- Presses two cables into their seat on a robot's forearm, so that tugs from the moving loops on either side don't pull them through.
- Datum: the seat's centre; up is away from the arm.
- Cables: 4.5 and 5 mm, side by side, with soft jackets that must not be cut or crushed.
- Saddle below: plastic, 26 mm wide and 12 mm long along the cables, its top 0.5 mm below the datum. It has a round trough of 9.5 mm diameter, and two M3 threads, 10 mm deep, 9 mm to either side.
- Opened whenever a cable is changed.
- Oily air, wiping. 3,000 a year.

Two cables of 4.5 and 5 mm, side by side, are 9.5 mm wide, so the keeper has a groove of that width over the saddle's round trough. Its underside starts 0.5 mm above the centre. That leaves a 1 mm gap to the saddle, which limits how far the cables can be squeezed.

The cables' tops are 2.5 mm above the centre at most. A round trough like the saddle's would rise to 4.75 mm and hardly grip them: even with the gap shut, it would squeeze the pair by only 0.1 mm across its 9.5 mm, which is less than cables vary in diameter, so a tug could pull them through. The groove therefore has a flat roof 2 mm above the centre, which presses on the cables from above. Shutting the gap brings it down to 1 mm. Between this roof and the saddle's trough, the cables' centres have room to be 3.85 mm apart, and round cables need 4.75 mm: the pair is squeezed by about 0.9 mm, and no further. The roof's corners are rounded by 1 mm and stay clear of the cables.

Acetal is kind to the jackets and bears oil. The moving loops would chafe on sharp edges, so the groove's ends are rounded by 1 mm. The ends of the saddle's trough are sharp too, and its designer is asked for the same round. The block is 26 by 12 mm, like the saddle, and 7.5 mm high, with 6 mm of material over the groove. Two 3.4 mm holes, 18 mm apart, keep more than 2 mm of wall on both sides. The upper corners are rounded by 1 mm.

It is milled from bar and drilled.

The part in build123d (millimetres):

```python
"""Clamp keeper. Its screws draw it down on both cables.

The origin is on the forearm's axis: the seat's centre is at x = 57, up is +x, and the cables run along z.
"""

from math import cos, radians, sin
from build123d import *

CLEARANCE = {2.5: 2.9, 3: 3.4, 4: 4.5, 5: 5.5, 6: 6.6, 8: 8.5}


def polar(radius, angles):
    return [(radius * cos(radians(a)), radius * sin(radians(a))) for a in angles]


USB_D = 4.5
GRIPPER_CABLE_D = 5
CLAMP_W = 12
SEAT_X = 57
SEAT_D = USB_D + GRIPPER_CABLE_D
SEAT_GAP = 0.5
TOWER_W = 26
KEEPER_TOP = 8
KEEPER_PITCH = 18
KEEPER_ROOF = 2  # above the seat's centre, and so below the cables' tops: it presses on them
KEEPER_ROUND = 1  # of the groove's roof corners and of its ends


def radial(radius, z, angle=0):
    """The plane that touches a cylinder about z, seen from outside."""
    (x, y), = polar(1, [angle])
    return Plane((radius * x, radius * y, z), (0, 0, 1), (x, y, 0))


def drill(face, points, d, depth):
    with Locations(face), Locations(*points):
        Cylinder(d / 2, depth, align=(Align.CENTER, Align.CENTER, Align.MAX), mode=Mode.SUBTRACT)


def keeper_outline():
    with BuildSketch() as outline:
        with Locations((SEAT_X, 0)):
            RectangleRounded(2 * KEEPER_TOP, TOWER_W, 1)
            RectangleRounded(2 * KEEPER_ROOF, SEAT_D, KEEPER_ROUND, mode=Mode.SUBTRACT)
        split(bisect_by=Plane.YZ.offset(SEAT_X + SEAT_GAP))
    return outline.sketch


def keeper_screws(above_seat):
    return radial(SEAT_X + above_seat, 0), [(0, side * KEEPER_PITCH / 2) for side in (1, -1)]


def groove_ends(edges):
    """The edges over which the cables leave the groove."""
    return edges.filter_by(lambda e: abs(e.center().Z) > CLAMP_W / 3 and abs(e.center().Y) < TOWER_W / 4 and e.center().X < SEAT_X + KEEPER_TOP / 2)


with BuildPart() as keeper:
    extrude(keeper_outline(), CLAMP_W / 2, both=True)
    fillet(groove_ends(keeper.edges()), KEEPER_ROUND)
    drill(*keeper_screws(KEEPER_TOP), CLEARANCE[3], KEEPER_TOP)

result = keeper.part
```
